Rear end of the track on which a reach truck's mast carriage rolls.

- Datum: the rear end of the welded track, a 150 × 50 × 15 channel with its back on a 15 mm steel wall. This part carries the track on from there.
- The wall has a gap from 120 to 260 mm behind the datum. The rear axle goes up through it during assembly, past the track's height, and must be able to come out again.
- A skin closes the space 392 mm behind the datum.
- Only the carriage's rear roller gets here: 119.6 mm diameter, stopping 325 mm behind the datum, and pushing up with up to 12 kN.
- The roller's end pad runs 0.5 mm off the track's web, so nothing may stand proud there.
- Two per truck, 300 a year.

The track has to cross the very gap that the axle comes through. So this length is a separate piece, screwed on once the axle is in.

It is sawn from the same S355 channel as the welded track, so the roller meets the same flanges at the joint. At 390.8 mm long it leaves 0.2 mm at the joint, which a roller of this size doesn't feel, and 1 mm at the rear skin.

Eight M12 countersunk screws hold it to the wall, four on either side of the gap, at 30 and 80 mm and at 310 and 360 mm behind the joint. Their heads sit flush in the 15 mm web, so the pad passes over them.

Across the gap the channel is a beam 230 mm long between the nearest screws. 12 kN in the middle makes 0.69 kN m, or 6 MPa. With the roller at its stop, the two screws at 310 mm take most of the push, about 4 kN each. The worst comes as the roller crosses the joint, 30 mm beyond the first screws. Reckoned on the nearest four alone, the two at 30 mm then carry 12 × 80 / 50 = 19.2 kN, or 9.6 kN each. That is 114 MPa on an M12's stress area of 84 mm², which an 8.8 screw bears easily.

The model, in build123d:

```python
"""Tail rail. X runs forward, and the datum, the welded track's rear end, is at x = -300.

The back lies on y = 0 with the flanges toward -Y, and z = 0 is at half height."""

import math
from build123d import *

CUT = Mode.SUBTRACT
CLEAR = {3: 3.4, 4: 4.5, 5: 5.5, 6: 6.6, 8: 9, 10: 11, 12: 13.5, 16: 17.5}
REAR_X = -692  # inner face of the rear skin
RAIL_DEPTH = 150
RAIL_FLANGE = 50
RAIL_WALL = 15
RAIL_JOINT, TAIL_SCREWS = -300, [(x, z) for x in (-660, -610, -380, -330) for z in (-35, 35)]


def along(point, way, x=None):
    """A place at point whose z looks along way."""
    return Location(Plane(origin=tuple(point), z_dir=tuple(way), x_dir=x))


def contour(*corners, mode=Mode.ADD):
    """A closed outline in the sketch at hand; a corner's third number rounds it."""
    runs = []
    for k, corner in enumerate(corners):
        here, before, after = (Vector(c[0], c[1]) for c in (corner, corners[k - 1], corners[(k + 1) % len(corners)]))
        if len(corner) < 3:
            runs.append([here])
            continue
        a, b, r = (before - here).normalized(), (after - here).normalized(), corner[2]
        half = math.radians(a.get_angle(b)) / 2
        runs.append([here + a * (r / math.tan(half)), here + (a + b).normalized() * (r / math.sin(half) - r), here + b * (r / math.tan(half))])
    edges = []
    for run, following in zip(runs, runs[1:] + runs[:1]):
        if len(run) == 3:
            edges.append(Edge.make_three_point_arc(*run))
        if (following[0] - run[-1]).length > 1e-6:
            edges.append(Edge.make_line(run[-1], following[0]))
    add(Face(Wire(edges)), mode=mode)


def oblong(u0, u1, v0, v1, r=0, mode=Mode.ADD):
    contour(*[(u, v, r) if r else (u, v) for u, v in ((u0, v0), (u1, v0), (u1, v1), (u0, v1))], mode=mode)


def countersink(d, depth, points, face):
    with Locations(*[along(p, face) for p in points]):
        CounterSinkHole(CLEAR[d] / 2, 1.12 * d + 0.1, depth, 90)


def channel():
    """The rails' section: its back lies on u = 0, its flanges point to -u."""
    oblong(-RAIL_FLANGE, 0, -RAIL_DEPTH / 2, RAIL_DEPTH / 2)
    oblong(-RAIL_FLANGE, -RAIL_WALL, RAIL_WALL - RAIL_DEPTH / 2, RAIL_DEPTH / 2 - RAIL_WALL, mode=CUT)


with BuildPart() as p:
    with BuildSketch(Plane.YZ.offset(REAR_X + 1)):
        channel()
    extrude(amount=RAIL_JOINT - REAR_X - 1.2)
    countersink(12, RAIL_WALL, [(x, -RAIL_WALL, z) for x, z in TAIL_SCREWS], (0, -1, 0))

result = p.part
```
